- Two of these props carry the seat frame of a rehabilitation chair, which reaches forward over them. 300 are needed a year.
- Datum: the post's axis on top of the base plate.
- Below: a flat steel base plate, 10 mm thick.
- Above: the flat underside of a 40 x 40 mm steel tube that lies crosswise, 420 mm above the base plate. It has no opening there.
- Ahead: a cover sheet, 30 mm from the axis at the foot and leaning away higher up.
- Load: 4 kN downward on each post, from a heavy sitter and the leg lever's rope together.
- The joints at both ends are permanent and made before the frame is powder coated.
- Dry indoor space behind the cover.

This is a short strut between two flat steel faces, so a square-cut length of tube does the job with one saw cut at each end. S235 welds to both neighbours.

The section is 40 x 40 x 5 mm. It matches the width of the crosswise tube, so the faces line up for welding, and it leaves 10 mm to the cover sheet at the foot. Its area is about 657 mm², so 4 kN gives 4000 / 657 = 6 MPa. Strength doesn't set the size; the matching joint does.

The length is 420 mm, the full distance between the faces, so the load passes by contact as well as through the welds.

Welding shuts both ends. A 5.5 mm hole in the rear face, 40 mm above the base, lets the heated air out while the last seam is closed and during the coating oven's cycle.

The part in CadQuery (millimetres):

```python
"""Seat post."""

import cadquery as cq

DECK = 100
TUBE, TUBE_T, TUBE_R, VENT_D = 40, 5, 7.5, 5.5  # frame tube
CHEEK_FOOT = 560


def box_section(length, w=TUBE, h=TUBE, wall=TUBE_T, r=TUBE_R):
    outer = cq.Workplane("XY").rect(w, h).extrude(length).edges("|Z").fillet(r)
    inner = (
        cq.Workplane("XY")
        .rect(w - 2 * wall, h - 2 * wall)
        .extrude(length)
        .edges("|Z")
        .fillet(r - wall)
    )
    return outer.cut(inner)


SEAT_POST_L = CHEEK_FOOT - TUBE - DECK

vent = (
    cq.Workplane("XZ", origin=(0, TUBE / 2, TUBE))
    .circle(VENT_D / 2)
    .extrude(TUBE_T + 2)
)

result = box_section(SEAT_POST_L).cut(vent)
```
